Close the stern of a pressure hull, 100 m down at 1 MPa, and bring every lead of the vehicle through. Take the tube's rear end face and axis as datum. The bore is 138 mm, opening to 140.6 mm over its last 6 mm; the collar is 156 mm outside, with six M3 threads 60° apart on a 147 mm circle, two of them level with the axis. Twelve fittings with M10 × 1 shanks, 20 mm long, are held by 5 mm nuts inside. Ten carry plugs up to 18 mm across that fingers and a spanner must reach. A cooling plate's foot, 62 mm wide, lies against the inside, 4 mm within the tube, from 10 to 30 mm below the axis. It brings 45 W and has four M3 screws 15 mm below the axis, at ±11 and ±25 mm. The tether's earth wire ends inside on an M3 screw. The cap must come off again for service. Sixty a year.

The wall is 14 mm thick. As a plain disc it bends at 1.24 × (69 / 14)² × 1 MPa = 30 MPa, roughly doubled at the middle hole, which 6061-T6 bears easily. Little more would fit: wall and nut take 19 mm of the fittings' 20 mm shanks.

The tether has the middle. Nine ports stand on a 100 mm circle, and two fittings without plugs on a 60 mm circle. Neighbouring plugs are at least 32 mm apart, leaving 14 mm for fingers.

Aluminium also carries the 45 W to the water. The threads for the foot and the earth screw are blind, so they open no leak path.

A 19 mm spigot holds two O-rings in grooves 2.4 mm deep, squeezed about 18%. Two M4 threads in the flange take jack screws that push the cap off. It is turned from bar, drilled and anodised, with the electrical and thermal contact faces masked.

CAD program (CadQuery, mm):

```python
"""Rear cap. z points out of the hull, from the tube's end face; in the vehicle x is to starboard and y is up."""

import math
import cadquery as cq

PITCH = {2: 0.4, 2.5: 0.45, 3: 0.5, 4: 0.7, 5: 0.8, 6: 1, 8: 1, 10: 1}
CLEAR = {2: 2.4, 2.5: 2.9, 3: 3.4, 4: 4.5, 5: 5.5, 6: 6.6}
COUNTERBORE = {3: 6, 4: 7.5, 5: 9, 6: 11}
FLANGE_R = 80
HULL_BORE_R = 69
SPIGOT_L = 19
SPIGOT_BORE_R = 62
HULL_GROOVE = (4, 2.4)
HULL_GROOVES = (8.5, 14.5)
REAR_FLANGE = 10
REAR_WALL = 14
HULL_PCD = 147
REAR_SCREWS, REAR_JACKS = range(0, 360, 60), (30, 210)
PORT_PCD, PORT_PITCH, PORT_HOLE, SENSOR_AT = 100, 38, 10.2, (30, 24)  # room for fingers and a spanner at each plug
LOW_PORTS = ("starboard lamp", "port lamp", "port aft", "port vertical", "starboard vertical", "starboard aft", "laser", "spare")
PORTS = {"tether": (0, 0), "depth": (SENSOR_AT[0], 90 - SENSOR_AT[1]), "vent": (SENSOR_AT[0], 90 + SENSOR_AT[1]), "sonar": (PORT_PCD / 2, 90),
         **{name: (PORT_PCD / 2, 270 + (k - 3.5) * PORT_PITCH) for k, name in enumerate(LOW_PORTS)}}  # radius, and angle from starboard over the top
BOND_SINK = 3.5
EARTH_AT = (-27, 19)
SPIGOT_R = HULL_BORE_R - 0.04  # f7 in the H8 bore
FOOT_SCREWS = [(y, -15) for y in (-25, -11, 11, 25)]
FOOT_THREAD = 7


def polar(r, angle):
    return r * math.cos(math.radians(angle)), r * math.sin(math.radians(angle))


def ring(pcd, angles):
    return [polar(pcd / 2, a) for a in angles]


def tapped(d, depth, run_out=3):
    """A blind thread, drilled so many pitches deeper."""
    drill, end = d - PITCH[d], depth + run_out * PITCH[d]
    return (
        cq.Workplane("XZ")
        .polyline([(0, 0), (d / 2, 0), (d / 2, depth), (drill / 2, depth), (drill / 2, end), (0, end + 0.3 * drill)])
        .close()
        .revolve(360, (0, 0), (0, 1))
    )


def groove(r, z, size):
    """Corners of an O-ring groove in a spigot of radius r, toward +z."""
    width, depth = size
    return [(r, z - width / 2), (r - depth, z - width / 2), (r - depth, z + width / 2), (r, z + width / 2)]


HULL_SPIGOT = [(SPIGOT_BORE_R, -SPIGOT_L + 0.5), (SPIGOT_BORE_R + 0.5, -SPIGOT_L),
               (SPIGOT_R - 1, -SPIGOT_L), (SPIGOT_R, -SPIGOT_L + 1),
               *(c for z in reversed(HULL_GROOVES) for c in groove(SPIGOT_R, -z, HULL_GROOVE)),
               (SPIGOT_R, 0), (FLANGE_R - 0.4, 0), (FLANGE_R, 0.4)]
CAP_FLOOR = REAR_FLANGE - REAR_WALL
REAR_CAP_PROFILE = HULL_SPIGOT + [(FLANGE_R, REAR_FLANGE - 1), (FLANGE_R - 1, REAR_FLANGE), (0, REAR_FLANGE),
                                  (0, CAP_FLOOR), (SPIGOT_BORE_R, CAP_FLOOR)]
PORT_HOLES = {name: polar(*at) for name, at in PORTS.items()}

# turned body, with the inside corner of the floor rounded
cap = (
    cq.Workplane("XZ")
    .polyline(REAR_CAP_PROFILE)
    .close()
    .revolve(360, (0, 0), (0, 1))
    .edges(cq.selectors.BoxSelector(
        (-SPIGOT_BORE_R - 1, -SPIGOT_BORE_R - 1, CAP_FLOOR - 0.1),
        (SPIGOT_BORE_R + 1, SPIGOT_BORE_R + 1, CAP_FLOOR + 0.1),
        boundingbox=True,
    ))
    .fillet(1)
)

# hull screws, jacking holes and ports, from the outer face
cap = (
    cap.copyWorkplane(cq.Workplane("XY", origin=(0, 0, REAR_FLANGE)))
    .pushPoints(ring(HULL_PCD, REAR_SCREWS))
    .cboreHole(CLEAR[3], COUNTERBORE[3], BOND_SINK)
    .pushPoints(ring(HULL_PCD, REAR_JACKS))
    .hole(4)
    .pushPoints(list(PORT_HOLES.values()))
    .hole(PORT_HOLE)
)

# blind threads in the inner face
thread = tapped(3, FOOT_THREAD)
for x, y in FOOT_SCREWS + [EARTH_AT]:
    cap = cap.cut(thread.translate((x, y, CAP_FLOOR)))

result = cap
```
